A stabilising castor beside the drive wheel of a pallet truck needs something to hang from. Measured from its swivel axis, the chassis bulkhead lies 125 mm behind, an upright web 115 mm inboard and the side wall 125 mm outboard; the castor's 5 mm top plate has four 11 mm holes, 80 mm apart along the truck and 105 across, its upper face is 195 mm above the floor, and the next part begins 108 mm over it. The castor is rated at 400 kg, so 3.9 kN, its wheel trails the axis by 38 mm in any direction, and 120 shelves are needed a year.

A flat plate fills the corner between bulkhead and web, and is welded to both. For strength I count on the bulkhead alone. With the wheel trailing forwards, 3.9 kN acts 163 mm from it: 640 N m. Over 240 mm of width, 12 mm of S235 then carries 111 MPa, and the web lowers that.

The plate is 195 mm long and ends 70 mm ahead of the swivel axis, which leaves 30 mm from the front holes to the edge. Four M10 threads go straight into it. A 16 mm screw through the castor's 5 mm plate finds 11 mm of thread, so no nuts have to be held from above, where a hand hardly reaches.

Laser cutting gives the outline and the holes for tapping in one step. The part has no bends and no left or right hand: turned over, it fits the other side.

The model, in FreeCAD:

```python
"""Caster shelf."""

import FreeCAD as App
import Part
from FreeCAD import Vector

SIDES = (-1, 1)  # left, right
HALF_W = 395
WALL_T = 5
INNER_Y = HALF_W - WALL_T
BULKHEAD_X = 350
WEB_Y = 140
WEB_T = 10
CASTER_Y = 265
CASTER_HOLES = (80, 105)
CASTER_SHELF_T = 12
STEER_X = 225


def corners(size, centre=(0, 0)):
    return [(centre[0] + i * size[0] / 2, centre[1] + j * size[1] / 2) for i in SIDES for j in SIDES]


def area(u0, v0, u1, v1):
    """Makes a plate between two corners, centred on the XY plane."""
    return Part.makeBox(u1 - u0, v1 - v0, CASTER_SHELF_T, Vector(u0, v0, -CASTER_SHELF_T / 2))


def circles(points, d):
    """Makes the cutters for holes."""
    return [Part.makeCylinder(d / 2, CASTER_SHELF_T + 2, Vector(x, y, -CASTER_SHELF_T / 2 - 1)) for x, y in points]


part = area(-70, WEB_Y + WEB_T - CASTER_Y, BULKHEAD_X - STEER_X, INNER_Y - CASTER_Y)
part = part.cut(circles(corners(CASTER_HOLES), 10))

result = part
Part.show(result)
```
